- Closes the open ends of a drone's two landing skids, so that soil stays out and the cut edge does not dig into the forest floor or fray.
- Datum: the skid's end face and axis.
- Skid: carbon tube, 8 mm outside and 6 mm inside, square cut.
- The tube's axis lies 5.5 mm above flat ground. The skid's feet, 24 mm or more from its ends, are meant to carry the landing, so the cap should not touch flat ground first.
- It meets knocks from twigs and stones as the aircraft slides a little at touchdown.
- Wet soil and leaf litter. It stays on for the skid's life.
- 240 a year.

A small sintered PA12 cup, bonded over the tube's outside, protects the cut fibres as well as the opening. A plug in the 6 mm bore would leave the edge bare.

The bore is 8.3 mm, which leaves a glue line of 0.15 mm, and it grips 9 mm of tube. The outside is 10.2 mm, so the wall is 0.95 mm and the cap stays 0.4 mm off flat ground. The end wall is 3 mm thick and rounded with a 3 mm radius, so that it slides over twigs instead of catching them.

CAD program (build123d, mm):

```python
"""Skid cap. The origin is on the tube's end."""

from build123d import *

GLUE_GAP = 0.3
SKID_D = 8
SKID_CAP = (10.2, 12, 3)  # diameter, length, end wall
ADD = Mode.ADD
CUT = Mode.SUBTRACT
ON_AXIS = ((0, 0),)


def rounds(d, start, end, spots=ON_AXIS, plane=Plane.XY, mode=ADD):
    """Bosses or holes of diameter d from start to end along the plane's normal."""
    with Locations(*[plane.location * Pos(x, y, (start + end) / 2) for x, y in spots]):
        Cylinder(d / 2, abs(end - start), mode=mode)


d, length, end = SKID_CAP
with BuildPart() as cap:
    rounds(d, end - length, end)
    fillet(cap.edges().sort_by(Axis.Z)[-1], end)
    rounds(SKID_D + GLUE_GAP, end - length, 0, mode=CUT)

result = cap.part
```
